People who reach past a running servo motor can burn a hand on it: its surface gets to about 110 °C. A warning belongs on the side of the rear end piece.
- Shape as the safety-sign standards ask for a warning: a triangle with its point up.
- Seat: painted cast aluminium, 41 mm long in the shaft's direction and about 35 mm high. It slopes away by 1 degree to both sides of a line near mid-length.
- Add no more than 1 mm to the motor's width.
- Withstand hose water and wiping, with no corner that a cloth can catch.
- Annual need: 4,000.

The sign's form is set by its meaning, so size, corners and material remain. I make it an equilateral triangle with 26 mm sides, measured to the sharp corners. The corners are rounded to 2 mm, so that a cloth slides over them, and the label then measures about 23 by 20.5 mm. It fits the 41 by 35 mm field with a margin all round.

The material is adhesive polyester film, 0.2 mm thick, cut on a steel-rule die. It bears 110 °C and water, and is thin enough to follow the 2 degree change of slope across the middle. A rigid plate would rock on that line and let water under its edge.

A bare triangle doesn't tell anyone that the surface is hot, so the label carries the hot-surface sign of ISO 7010, W017: black border and symbol on yellow. The film itself is yellow, and the black is screen-printed before cutting, in a two-part ink that bears 110 °C, water and wiping.

The part in CadQuery (millimetres):

```python
"""Heat label: yellow film, printed in black with the hot-surface sign, ISO 7010 W017."""

import math
import cadquery as cq

FILM = 0.2
TRIANGLE = 26
TRIANGLE_R = 2


def polar(r, angle):
    return r * math.cos(math.radians(angle)), r * math.sin(math.radians(angle))


label = (
    cq.Workplane("XY")
    .polyline([polar(TRIANGLE / math.sqrt(3), a) for a in (90, 210, 330)])
    .close()
    .extrude(FILM)
    .edges("|Z")
    .fillet(TRIANGLE_R)
)

result = label
```
